A plastic 50 ml tube with a conical end would split if it stood on its tip in a centrifuge. This part lies between the tube and the dished bottom of its steel holder. The datum is the lowest point inside the holder.

- Holder: 30.4 mm bore; bottom a 17.2 mm radius crown, running through a 5.2 mm radius into the straight wall at 10.6 mm up.
- Tube: tip 4 mm across at 2 mm up, widening evenly to 28.8 mm at 17 mm up.
- Load: about 1.5 kN along the tube at top speed, at 4 to 40 °C.
- The tube must lift out with less than 5 N, without suction. The part itself must tip out for cleaning.
- It meets 70% ethanol, and steam at 121 °C for 20 minutes.
- Make 8,000 a year.

EPDM stands both steam and ethanol, and compression moulding gives this simple open shape without undercuts.

The underside follows the holder's dish and the top is a cone that matches the tube, so nearly all of the tube's end is carried. Over the 28 mm mouth of the cone, 1.5 kN is about 2.4 MPa. Enclosed by steel and tube, the rubber has little room to flow.

There is 2 mm of rubber under the tip. The part is 16.5 mm high, which stops the cone just short of the tube's barrel and leaves a flat lip about 1 mm wide, not a feather edge. At 30 mm across it has 0.4 mm of play, so that it can fall out when the holder is turned over. A 1.5 mm hole through the middle lets air in as the tube is lifted. Alone, it would end on the closed steel bottom, which the underside fits all over. Suction over the 28 mm mouth could then reach about 60 N, against the 5 N allowed, and the part itself could stick in the holder. So the underside has two crossed grooves, 1.5 mm wide and 1 mm deep, that run from the hole out to the side, where the play lets air down. They follow the dish and end 11 mm up, just above it, where the play is open; nearly 0.9 mm of rubber stays between them and the tip. When wet, the part may still want a tap to drop out.

The model, in CadQuery:

```python
"""Cushion."""

from math import asin, cos, pi, sin
import cadquery as cq

SLEEVE_D, SLEEVE_T = 32, 0.8  # bore 30.4: tube 50 hole
SLEEVE_DROP = 87.5
FLOOR_R = 18
KNUCKLE_R = 6
CUSHION_FLOOR, CUSHION_H, VENT_D = 2, 16.5, 1.5
CUSHION_D = 30  # it drops into the sleeve, and tips out for cleaning
GROOVE_W, GROOVE_DEEP, GROOVE_TOP = 1.5, 1, 11  # they let air from the play at its side to the vent
TUBE_LOW_D, CONE_H, TIP_D = 28.8, 15, 4


def floor_plug(inset, top):
    """The solid shape of the floor's outside, or of its inside, up to a height; its pole is z = inset."""
    turn = asin((SLEEVE_D / 2 - KNUCKLE_R) / (FLOOR_R - KNUCKLE_R))
    crown_r, knuckle_r = FLOOR_R - inset, KNUCKLE_R - inset
    knuckle_x = SLEEVE_D / 2 - KNUCKLE_R
    knuckle_z = FLOOR_R - (FLOOR_R - KNUCKLE_R) * cos(turn)
    mid = (turn + pi / 2) / 2
    return (
        cq.Workplane("XZ")
        .moveTo(0, inset)
        .threePointArc(
            (crown_r * sin(turn / 2), FLOOR_R - crown_r * cos(turn / 2)),
            (crown_r * sin(turn), FLOOR_R - crown_r * cos(turn)),
        )
        .threePointArc(
            (knuckle_x + knuckle_r * sin(mid), knuckle_z - knuckle_r * cos(mid)),
            (SLEEVE_D / 2 - inset, knuckle_z),
        )
        .lineTo(SLEEVE_D / 2 - inset, top)
        .lineTo(0, top)
        .close()
        .revolve(360, (0, 0), (0, 1))
    )


room = floor_plug(SLEEVE_T, SLEEVE_DROP).translate((0, 0, -SLEEVE_T))
seat_h = CUSHION_H - CUSHION_FLOOR
seat = cq.Solid.makeCone(
    TIP_D / 2,
    (TIP_D + (TUBE_LOW_D - TIP_D) * seat_h / CONE_H) / 2,
    seat_h,
    pnt=cq.Vector(0, 0, CUSHION_FLOOR),
)

# Two crossed grooves, of even depth along the dish
groove = cq.Workplane("XY").box(SLEEVE_D, GROOVE_W, GROOVE_TOP, centered=(True, True, False))
groove_roof = floor_plug(SLEEVE_T + GROOVE_DEEP, SLEEVE_DROP).translate((0, 0, -SLEEVE_T))
grooves = groove.union(groove.rotate((0, 0, 0), (0, 0, 1), 90)).cut(groove_roof)

cushion = (
    cq.Workplane("XY")
    .circle(CUSHION_D / 2)
    .extrude(CUSHION_H)
    .intersect(room)
    .cut(cq.Workplane(obj=seat))
    .faces(">Z")
    .workplane(origin=(0, 0, CUSHION_H))
    .hole(VENT_D)
    .cut(grooves)
)

result = cushion
```
